Tool signals and compressed air end at a connector panel on the left of a robot's upper arm, square to the arm. The panel bolts to a pad on the housing, which begins 90 mm behind the panel's plane and ends at 154 mm, with M8 threads at 106 and 138 mm, both 45 mm above the elbow's axis. Above that axis and outward from the pad's face, it holds M25 sockets at 40 and 148 mm and at 138 and 140 mm, and an M16 air fitting at 92 and 165 mm. A snagged hose may pull with 300 N. The robot works amid weld spatter; 1,500 panels are needed a year.

Panel and pad lie at right angles and 90 mm apart, so one bent plate with a long foot joins them. It is cut by laser, bent once, tumbled and painted. The foot is 45 mm deep over the panel's full width, because 6.35 mm plate with this 9.5 mm inside radius needs about that much to stay on the press brake's die. With only 22 mm at the panel's edges, the plate would reach about 16 mm from the bend's middle, where half of a usual 50 mm die is 25 mm, and would slip in.

The leg is 178 mm wide and stands 196 mm out, enough for all three connectors and their nuts. Their holes are 0.4 mm over the threads.

The foot narrows to a tongue 42 mm wide, which reaches back 154 mm to the end of the pad and takes two M8 screws in 9 mm holes. This tongue decides the material. A pull of 300 N on the air fitting, 165 mm out, bends it with 49.5 N m. Beside the first screw's hole 33 mm of width remain. At 6.35 mm thickness the section modulus there is 33 × 6.35² / 6 = 222 mm³, so the stress is about 223 MPa. S355 yields at 1.6 times that; mild steel, at 235 MPa, would have almost nothing in hand.

CAD program (build123d, mm):

```python
"""User plate: x runs back from the panel's plane, y up from the elbow's axis, and z outward from the pad's face."""

import math
from typing import NamedTuple
from build123d import *

CENTRE = [(0, 0)]
CUT = Mode.SUBTRACT


def point(axis, spot, height):
    u, v = spot
    return Vector({"X": (height, u, v), "Y": (u, height, v), "Z": (u, v, height)}[axis])


def level(axis, height, spot=(0, 0)):
    plane = {"X": Plane.YZ, "Y": Plane.XZ, "Z": Plane.XY}[axis]
    return Plane(point(axis, spot, height), plane.x_dir, plane.z_dir)


def oblong(u0, u1, v0, v1, radius=0):
    return [(u0, v0, radius), (u1, v0, radius), (u1, v1, radius), (u0, v1, radius)]


def neighbours(corners):
    """Each corner, the directions to the corner before and the one after it, and its radius."""
    points = [Vector(*corner[:2]) for corner in corners]
    for k, here in enumerate(points):
        yield here, (points[k - 1] - here).normalized(), (points[(k + 1) % len(points)] - here).normalized(), (*corners[k], 0)[2]


def outline(corners):
    """The face inside corners (u, v) or (u, v, fillet radius)."""
    turns = []
    for here, back, ahead, radius in neighbours(corners):
        half = math.radians(back.get_angle(ahead)) / 2
        run, rise = radius / math.tan(half), radius / math.sin(half) - radius
        turns.append([here + back * run, here + (back + ahead).normalized() * rise, here + ahead * run] if radius else [here])
    sides = []
    for turn, following in zip(turns, turns[1:] + turns[:1]):
        if len(turn) == 3:
            sides.append(Edge.make_three_point_arc(*turn))
        if (following[0] - turn[-1]).length > 1e-6:
            sides.append(Edge.make_line(turn[-1], following[0]))
    return Face(Wire(sides))


def prism(axis, sketch, start, end, radii=(0, 0)):
    """An extruded sketch or list of corners; radii: the fillets at its start and its end."""
    way = point(axis, (0, 0), 1 if end > start else -1)
    with BuildPart(mode=Mode.PRIVATE) as feature:
        extrude(level(axis, start) * (outline(sketch) if isinstance(sketch, list) else sketch), abs(end - start), dir=way)
        for radius, side in zip(radii, (0, -1)):
            if radius:
                fillet(feature.faces().sort_by(Axis((0, 0, 0), way))[side].edges(), radius)
    return feature.part


def rounds(axis, profile, spots):
    """A profile of (radius, height) or (radius, height, fillet), revolved at each spot."""
    across, way = point(axis, (1, 0), 0), point(axis, (0, 0), 1)
    body = Solid.revolve(Plane((0, 0, 0), across, across.cross(way)) * outline(profile), 360, Axis((0, 0, 0), way))
    return [Pos(point(axis, spot, 0)) * body for spot in spots]


def pad(axis, sketch, start, end, radii=(0, 0), mode=Mode.ADD):
    add(prism(axis, sketch, start, end, radii), mode=mode)


def turned(axis, profile, spots=CENTRE, mode=Mode.ADD):
    add(rounds(axis, profile, spots), mode=mode)


def rod(axis, d, start, end, spots=CENTRE, mode=Mode.ADD):
    turned(axis, oblong(0, d / 2, start, end), spots, mode)


class Angle(NamedTuple):
    """A bracket with one square bend along y: the foot lies on z = 0 toward +x, the leg stands on x = 0."""
    thickness: float
    width: tuple  # of the bend, from and to
    foot: list  # corners (x, y) beyond the bend, from the low y round to the high
    leg: list  # corners (y, z) likewise
    foot_holes: list  # (centre, diameter)
    leg_holes: list
    lips: tuple = ()  # (corner of the leg, height): the edge from there to the next corner is bent over toward +x

    @property
    def radius(self):
        return 1.5 * self.thickness


SOCKET_THREAD = 25
FITTING_THREAD = 16
USER_SCREWS = [(-232, 45), (-200, 45)]
USER_X, USER_SOCKET, USER_FITTING, USER_SPARE = -338, (40, 148), (92, 165), (138, 140)
# The foot is 45 deep over the bend's full width, to stay on the press brake's die
USER_PLATE = Angle(6.35, (0, 178), [(45, 0, 3), (45, 24, 10), (154, 24, 8), (154, 66, 8), (45, 66, 12), (45, 178, 4)], [(0, 196, 6), (178, 196, 6)], [((x - USER_X, z), 9) for x, z in USER_SCREWS],
                   [(USER_SOCKET, SOCKET_THREAD + 0.4), (USER_SPARE, SOCKET_THREAD + 0.4), (USER_FITTING, FITTING_THREAD + 0.4)])
angle = USER_PLATE

t, radius, (low, high) = angle.thickness, angle.radius, angle.width
flat = radius + t
with BuildPart() as part:
    pad("Y", [(0, 0, flat), (flat, 0), (flat, t), (t, t, radius), (t, flat), (0, flat)], low, high)
    pad("Z", [(flat, low), *angle.foot, (flat, high)], 0, t)
    pad("X", [(low, flat), *angle.leg, (high, flat)], 0, t)
    for k, height in angle.lips:
        start, end = (point("X", corner, 0) for corner in angle.leg[k:k + 2])
        section = outline([(0, 0), (0, -flat, flat), (height, -flat), (height, -radius), (t, -radius, radius), (t, 0)])
        extrude(Plane(start, (1, 0, 0), end - start) * section, (end - start).length, dir=(end - start).normalized())
    for axis, holes in (("Z", angle.foot_holes), ("X", angle.leg_holes)):
        for spot, d in holes:
            rod(axis, d, 0, t, [spot], CUT)

result = part.part
```
